A plunger carries the movement of an indicator pin into a sealed switch box, and this bush guides it through the box's front plate, outdoors. Distances count from the plate's front face. The plate is 1.5 mm thick with a 10.2 mm hole; a 16 mm wide M10 x 1 nut goes behind it, and a flat silicone seal, 20 x 11.2 x 1.5 mm, in front. The plunger is 5.95 mm thick with a 4 x 1 mm O-ring and narrows at the face to 3.9 mm and, 6.9 mm behind it, to a 3 mm stem. A return spring, 5.6 mm outside, pushes it forward with 8 to 18 N. At rest a clip on the stem must bear 11.8 mm behind the face; the 3.9 mm shoulder must be stopped after 2.9 mm. The pin's guide begins 16 mm in front. Yearly quantity: 3,000.

A small threaded guide with a spanner grip is quickest from hexagon bar, and brass C360 cuts cleanly and runs well against steel. It is turned from 14 mm hexagon and nickel plated for the weather.

The bush is 21 mm long and reaches 9.2 mm in front of the plate, clear of the pin's guide. Behind the hexagon, an 11.5 mm step 1.2 mm long seats on the plate. It limits the squeeze of the 1.5 mm seal to 0.3 mm, however hard the nut is tightened. A short plain length centres the bush in the plate, and a thread relief follows.

The 6 mm bore is 19 mm deep and has a tapered mouth, so that the O-ring enters without being cut. The bore ends in a 2 mm wall with a 3.2 mm hole for the stem. The wall's inside carries the spring and stops the plunger's shoulder after 2.9 mm; its outside is the clip's rest.

The part in OpenSCAD (millimetres):

```openscad
// Plunger bush. Z runs from its nose toward the box; the plate's front face is at z = 9.2.

$fn = 96;

FOOT_D = 42;
BUSH_AF = 14;
BUSH_NOSE = 4;
BUSH_HEX = 4;
BUSH_L = 21;
BUSH_D = 10;
BUSH_BORE = 6;
BUSH_DEPTH = 19;
BUSH_HOLE = 3.2;
// the step seats on the plate and limits the seal's squeeze
BUSH_STEP_D = 11.5;
BUSH_PILOT = 0.8;
BUSH_MOUTH = 6.8;
RED_SEAL = [20, 11.2, 1.5];
RED_SQUEEZE = 0.3;
PLATE_Y = FOOT_D / 2;
BUSH_Y = PLATE_Y - RED_SEAL[2] + RED_SQUEEZE - BUSH_HEX - BUSH_NOSE;
eps = 0.01;

function lean(height, angle) = height * tan(angle);

module turned(profile) {
    rotate_extrude() polygon(profile);
}

r = BUSH_D / 2;
step = BUSH_STEP_D / 2;
shoulder = BUSH_NOSE + BUSH_HEX;
seat = PLATE_Y - BUSH_Y;
relief = seat + BUSH_PILOT;

module bush() {
    difference() {
        union() {
            turned([
                [0, lean(BUSH_MOUTH / 2, 60)], [BUSH_MOUTH / 2, 0],
                [r - 0.7, 0], [r, 0.7],
                [r, shoulder], [step, shoulder], [step, seat], [r, seat],
                [r, relief], [r - 0.7, relief], [r - 0.7, relief + 1.5], [r, relief + 1.5],
                [r, BUSH_L - 0.7], [r - 0.7, BUSH_L], [0, BUSH_L]
            ]);  // M10 x 1
            translate([0, 0, BUSH_NOSE])
                cylinder(h = BUSH_HEX, r = BUSH_AF / 2 / cos(30), $fn = 6);
        }
        translate([0, 0, -eps])
            cylinder(h = BUSH_DEPTH + eps, d = BUSH_BORE);
        translate([0, 0, -eps])
            cylinder(h = BUSH_L + 2 * eps, d = BUSH_HOLE);
    }
}

bush();
```
